We need the ring that carries a turning tube at the operator's face of a shielding wall, 40 a year. Measure from the port's axis, with z outward from the wall.

- A round liner, 273 mm outside, stands out to z = 45. The ring sits on it, airtight.
- A 200 x 250 x 24 ball bearing lies from z = 81 to 105 and must not creep.
- A retainer enters the 250 mm bore in front of it and lies on a face at z = 125, with eight M6 screws on a 266 mm circle, the first at 22.5°.
- Two 10 mm stop pins stand in that face, 147 mm from the axis, at 186.1° and 313.9°.
- An M10 clamp screw comes in radially at 65°, z = 63. Behind it a shoe reaches out to 118.5 mm radius.

The bearing brings about 2,500 N down, a stop pin about 2,000 N sideways. Dry indoor air.

A stiff ring with one accurate bearing seat suits turning from mild steel hollow bar, painted afterwards. At 40 a year a casting pattern gains little.

The bearing bore is 249.97 mm, a light press, and ends on a 6 mm shoulder at z = 81. Below it the 238 mm bore clears the shoe by 0.5 mm. The rim is 310 mm: the pin holes reach out to 152 mm radius, which leaves 3 mm of metal below the chamfer on the rim's edge. They are 20 mm deep and 0.03 mm loose, for retaining compound.

The socket is 273.2 mm, with an O-ring groove at z = 32.5. Four M10 set screws at z = 15 grip the liner. They lie on the room side of the O-ring, so their threads can't leak. At the clamp screw the wall is 36 mm thick; the outer 16 mm are bored smooth to 12 mm, and 20 mm of thread remain. This thread lies on the inner side of the O-ring and goes right through, so air leaks out along a screw that has only a clearance hole there. The smooth bore takes an O-ring on the screw, and the 1 mm chamfer at its mouth lets the O-ring in uncut. The screw's designer is asked for a plain 11.8 mm collar, from 142.5 to 152.5 mm radius when the screw is tight, with a 9.5 x 1.5 mm O-ring in the middle, in a groove 9.6 mm in diameter and 2 mm wide. The collar then stands 3.5 mm off the bore's floor, so the screw can follow the shoe's wear. Without this collar the ring isn't airtight.

CAD program (CadQuery, mm):

```python
"""Master flange."""

import math
import cadquery as cq

X_SWING = 60
LINER_OD = 273
LINER_OUT = 45
FLANGE_D, FLANGE_FACE = 310, 125
MAIN_BEARING, MAIN_BEARING_AT = (200, 250, 24), 81
RETAINER_PCD = 266
LINER_SCREWS_AT = 15
LINER_SEAL_AT = 32.5
X_LOCK_AT = 63
X_LOCK_ANGLE = 65
X_STOP_R, X_STOP_ANGLE, STOP_PIN_D = 147, 250, 10
X_STOP_SPREAD = X_SWING + 2 * math.degrees(math.asin(STOP_PIN_D / 2 / X_STOP_R))
TIGHT_LARGE = 0.03
BOND = 0.03  # play for retaining compound
EDGE_BREAK = 0.3  # the chamfer on the open edges of the large cut pieces
LEAD = 0.5


def polar(r, angle):
    return r * math.cos(math.radians(angle)), r * math.sin(math.radians(angle))


def rim_plane(angle, level):
    """A workplane on the rim, facing outwards."""
    return cq.Workplane(cq.Plane(
        origin=(*polar(FLANGE_D / 2, angle), level), xDir=(0, 0, 1), normal=(*polar(1, angle), 0)))


socket, groove, rim = LINER_OD / 2 + 0.1, LINER_OD / 2 + 3.2, FLANGE_D / 2
race = (MAIN_BEARING[1] - TIGHT_LARGE) / 2
shoulder = race - 6
floor, face = MAIN_BEARING_AT, FLANGE_FACE
seal_low, seal_high = LINER_SEAL_AT - 2.6, LINER_SEAL_AT + 2.6

# the section (r, z), with its lead-in chamfers
flange = (
    cq.Workplane("XZ")
    .polyline([
        (socket, 1), (socket + 1, 0),
        (rim - LEAD, 0), (rim, LEAD),
        (rim, face - 3), (rim - 3, face),
        (race + 1, face), (race, face - 1),
        (race, floor),
        (shoulder + LEAD, floor), (shoulder, floor - LEAD),
        (shoulder, LINER_OUT + LEAD), (shoulder + LEAD, LINER_OUT),
        (socket, LINER_OUT),
        (socket, seal_high + EDGE_BREAK), (socket + EDGE_BREAK, seal_high),
        (groove, seal_high), (groove, seal_low),
        (socket + EDGE_BREAK, seal_low), (socket, seal_low - EDGE_BREAK),
    ])
    .close()
    .revolve(360, (0, 0, 0), (0, 1, 0))
)

# M6 threads for the retainer, with the tap drill's hole three pitches deeper
top = cq.Workplane("XY", origin=(0, 0, face))
for d, depth in ((6, 12), (5, 15)):
    flange = flange.copyWorkplane(top).polarArray(RETAINER_PCD / 2, 22.5, 360, 8).hole(d, depth)

# liner screws
for angle in range(0, 360, 90):
    flange = (
        flange.copyWorkplane(rim_plane(angle, LINER_SCREWS_AT))
        .pushPoints([(0, 0)])
        .cskHole(10, 10 + 2 * LEAD, 90, 22)
    )

# stop pins
flange = (
    flange.copyWorkplane(top)
    .pushPoints([polar(X_STOP_R, X_STOP_ANGLE + s * X_STOP_SPREAD) for s in (-1, 1)])
    .hole(STOP_PIN_D + BOND, 20)
)

# clamp screw
lock = rim_plane(X_LOCK_ANGLE, X_LOCK_AT)
flange = flange.copyWorkplane(lock).pushPoints([(0, 0)]).hole(10, 40)
flange = flange.copyWorkplane(lock).pushPoints([(0, 0)]).cskHole(12, 14, 90, 16)  # smooth: the O-ring on the clamp screw's collar seals here

result = flange
```
